Please design the surface on which a robot starts its lattices. It wears and is replaced, but we count one a year.

It lies on a block 96 × 78. From the centre, M4 threads are at x = ±43, y = 0 and ±33.5. Sites are wanted on a 6 mm pitch, at least 9 × 7 of them. The block has room for tool pins under 11 × 9.

At any site the robot sets a node: four upright plates, 0.254 thick, 1.93 high and 3.53 long, crossing like a # with 2.64 between the middles of parallel plates. The node must stay when the gripper leaves, which drags with about 1 N, and must still come off by prising. It is pressed down with 32 N.

The tool has two 1.6 mm pins, 6 either side of the node's centre, ending 3.3 below its underside. Your part must guide them closely, through the open middles (2.39) of any nodes already there.

Each site has two jobs: to hold a node and to guide a pin. Both have the same centre, so I stack them: a square seat with a hole in its floor. I fill the whole 11 × 9 grid. A node can be set only where both pins find a hole: on the inner 9 × 7 with the tool turned either way, and at an edge with the pins along that edge. The four corners only guide pins, as a node there would drive one pin onto solid sheet.

The seat is 3.7 square and 0.9 deep. Its sides clear the node by 0.085, but the corners have a radius of 0.85, and there the node's eight outer edges bite about 0.035. That should hold well above 1 N; the real force has to be tested. A 0.2 lead-in helps the node in.

The hole is 1.65, so a pin is guided within 0.025 either way. At 1.5 thickness, 0.6 remains as the seat's floor.

Acrylic gives slightly at the corners, where a metal sheet would bend the thin plates instead. It is also cheap to replace. The outline is laser-cut. Seats, pin holes and screw holes are then milled in one set-up, so that all share one grid. Six 4.5 holes clear the screws. They leave 0.25 of play either way, ten times a pin's, so each new sheet is set on the tool's pins at opposite ends of the grid before its screws are tightened.

The model, in CadQuery:

```python
"""Build sheet."""

import cadquery as cq

CLEAR = {2: 2.2, 2.5: 2.9, 3: 3.4, 4: 4.5, 5: 5.5}
BUILD_SIZE = (96, 78)
BUILD_R = 2
SHEET_T = 1.5
SHEET_SCREWS = [(x, y) for x in (-43, 43) for y in (-33.5, 0, 33.5)]
GRID = 6
GRID_COUNT = (11, 9)
GRID_HOLE = 1.65
SEAT_W, SEAT_R, SEAT_DEEP, SEAT_LEAD = 3.7, 0.85, 0.9, 0.2  # the corners bite a node's eight edges by 0.035 and should hold about 15 N (an estimate, to be tested), against the fingers' 1 N


def rounded(wide, long, corner):
    return cq.Sketch().rect(wide, long).vertices().fillet(corner)


def flared_pocket(wide, long, corner, deep, lead):
    """The room of a round-cornered pocket below z = 0, with its lead-in."""
    room = cq.Workplane("XY").placeSketch(rounded(wide, long, corner)).extrude(-deep)
    mouth = (
        cq.Workplane("XY")
        .placeSketch(rounded(wide + 2 * lead, long + 2 * lead, corner + lead))
        .extrude(-lead, taper=45)
    )
    return room.union(mouth)


# a seat for a node, and in its floor the hole for a tool's pin
seat = flared_pocket(SEAT_W, SEAT_W, SEAT_R, SEAT_DEEP, SEAT_LEAD).val()
seats = (
    cq.Workplane("XY", origin=(0, 0, SHEET_T))
    .rarray(GRID, GRID, *GRID_COUNT)
    .eachpoint(lambda loc: seat.moved(loc), True)
)

sheet = (
    cq.Workplane("XY")
    .placeSketch(rounded(*BUILD_SIZE, BUILD_R))
    .extrude(SHEET_T)
    .faces(">Z")
    .workplane(origin=(0, 0, SHEET_T))
    .pushPoints(SHEET_SCREWS)
    .hole(CLEAR[4])
    .faces(">Z")
    .workplane(origin=(0, 0, SHEET_T))
    .rarray(GRID, GRID, *GRID_COUNT)
    .hole(GRID_HOLE)
    .cut(seats)
)

result = sheet
```
